- A case over the gear and motor of a robot arm's base, which stand side by side. It keeps fingers and dirt off them when the outer cover is lifted.
- Datum: the gear's axis, with z = 0 on the base plate.
- Gear: 102 mm across, and its turning head must stand free above z = 65.
- Motor: at x = -96, with a 77 mm flange up to z = 3. Above it stand a 65 mm body, up to z = 27, and a 54.6 mm cap that ends at z = 51.6. The motor moves 1 mm either way along x to tighten its belt, and gives off heat.
- Base plate: 4.5 mm holes at (-44, 45) and (-44, -45), for screws from below. Round the motor it has a notch, 80 mm wide and open toward -x. The motor's own plate closes that from below, with its top at z = -5.
- The outer cover's ceiling lies at z = 58.
- No load but a hand's push.
- 3 a year.

Three a year pay for no mould or die, so the case is milled from a block. Aluminium 6061-T6 also spreads the motor's heat, which printed nylon wouldn't.

The outline wraps both bodies: 56 mm radius round the gear, 44 round the motor, joined by straight flanks. With 2.5 mm walls, the moving motor flange keeps 2 mm. The case stands 52 mm above the base plate and stays 6 mm below the cover.

Where its round end crosses the base plate's notch, a level rim would leave a slot 80 mm wide and 5 mm high open to dirt. So the wall has a lip there, 78 mm wide and drawn down to z = -4.5. It enters the notch with 1 mm to spare on each side and ends 0.5 mm above the motor's plate.

Its deck has two openings. The gear's is 103 mm, half a millimetre clear all round. The motor's is 57.6 mm, so the cap keeps 0.5 mm even at the end of its travel.

Two 10 mm bosses grow out of the flanks and take M4 threads from below. The corners beside them have 11 mm radii, so a stout cutter can clear the hollow, which is 54 mm deep from the lip's edge.

The model, in FreeCAD:

```python
"""Base housing. One oblong case round the base's gear and motor; the gear's head and the motor's cap pass its deck."""

import math
import FreeCAD as App
import Part
from FreeCAD import Vector

PITCH = {2.5: 0.45, 3: 0.5, 4: 0.7, 5: 0.8, 6: 1, 8: 1.25, 10: 1.5}
G25_D = 102
BOARD_D = 52
LID_WALL = 1
LID_PLAY = 0.3
LID_D = BOARD_D + 2 * (LID_PLAY + LID_WALL)
BELT_TAKE_UP = 1
DRIVE_BELT_CENTRES = 96  # from motor to gear; its centres set the motor's place
OBLONG, OBLONG_H, OBLONG_WALL = [(0, 0, 56), (-DRIVE_BELT_CENTRES, 0, 44)], 52, 2.5  # the housing round the base's gear and motor
OBLONG_SCREWS, OBLONG_BOSS = [(-44, -45), (-44, 45)], 10
OBLONG_LIP_W, OBLONG_LIP_H = 78, 4.5  # the lip under the round end, which fills the base plate's notch down to the motor's plate
POCKET_R = 11
UP, DOWN = Vector(0, 0, 1), Vector(0, 0, -1)


def polar(r, angle):
    return Vector(r * math.cos(math.radians(angle)), r * math.sin(math.radians(angle)), 0)


def line(a, b):
    return Part.LineSegment(a, b).toShape()


def arc(a, b, c):
    return Part.Arc(a, b, c).toShape()


def wall_past_boss(start, end, out, boss):
    """The edges of a straight wall from start to end that swerves inwards round a screw boss, with rounded corners."""
    along = (end - start).normalize()
    r = OBLONG_BOSS / 2
    rise = (start - boss).dot(out) - POCKET_R
    run = math.sqrt((r + POCKET_R) ** 2 - rise ** 2)
    first = boss + out * rise - along * run
    last = boss + out * rise + along * run
    to_first = (first - boss).normalize()
    to_last = (last - boss).normalize()
    return [
        line(start, first + out * POCKET_R),
        arc(first + out * POCKET_R, first + (out - to_first).normalize() * POCKET_R, boss + to_first * r),
        arc(boss + to_first * r, boss - out * r, boss + to_last * r),
        arc(boss + to_last * r, last + (out - to_last).normalize() * POCKET_R, last + out * POCKET_R),
        line(last + out * POCKET_R, end),
    ]


def around(circles, inset=0.0, bosses=()):
    """The face whose outline of lines and arcs runs anticlockwise round circles (x, y, radius), and inside any bosses."""
    circles = [(Vector(x, y, 0), r - inset) for x, y, r in circles]
    pairs = list(zip(circles, circles[1:] + circles[:1]))
    normals = [math.degrees(math.atan2((b - a).y, (b - a).x) - math.acos((ra - rb) / (b - a).Length)) for (a, ra), (b, rb) in pairs]
    edges = []
    for ((a, ra), (b, rb)), before, after in zip(pairs, normals[-1:] + normals, normals):
        sweep = (after - before) % 360
        edges.append(arc(*[a + polar(ra, before + sweep * t) for t in (0, 0.5, 1)]))
        out = polar(1, after)
        start, end = a + out * ra, b + out * rb
        beside = [Vector(x, y, 0) for x, y in bosses if y * out.y > 0]
        if beside:
            edges.extend(wall_past_boss(start, end, out, beside[0]))
        else:
            edges.append(line(start, end))
    return Part.Face(Part.Wire(edges))


def holes(places, d, depth, direction):
    return [Part.makeCylinder(d / 2, depth, place, direction) for place in places]


def blind_threads(places, m, depth, direction):
    return holes(places, m, depth, direction) + holes(places, m - PITCH[m], depth + 3 * PITCH[m], direction)


deck = OBLONG_H - OBLONG_WALL
housing = around(OBLONG).extrude(Vector(0, 0, OBLONG_H))
room = around(OBLONG, OBLONG_WALL, OBLONG_SCREWS).extrude(Vector(0, 0, deck))
housing = housing.cut(room)

lip = around(OBLONG).extrude(Vector(0, 0, OBLONG_LIP_H))
lip = lip.cut(around(OBLONG, OBLONG_WALL).extrude(Vector(0, 0, OBLONG_LIP_H)))
lip_l = 2 * OBLONG[1][2]
lip = lip.common(Part.makeBox(lip_l, OBLONG_LIP_W, OBLONG_LIP_H, Vector(-DRIVE_BELT_CENTRES - lip_l, -OBLONG_LIP_W / 2, 0)))
housing = housing.fuse(lip.translated(Vector(0, 0, -OBLONG_LIP_H))).removeSplitter()

cutters = holes([Vector(0, 0, OBLONG_H)], G25_D + 1, OBLONG_WALL, DOWN)
cutters += holes([Vector(-DRIVE_BELT_CENTRES, 0, OBLONG_H)], LID_D + 2 * BELT_TAKE_UP + 1, OBLONG_WALL, DOWN)
cutters += blind_threads([Vector(x, y, 0) for x, y in OBLONG_SCREWS], 4, 8, UP)
for cutter in cutters:
    housing = housing.cut(cutter)

result = housing.removeSplitter()
Part.show(result)
```
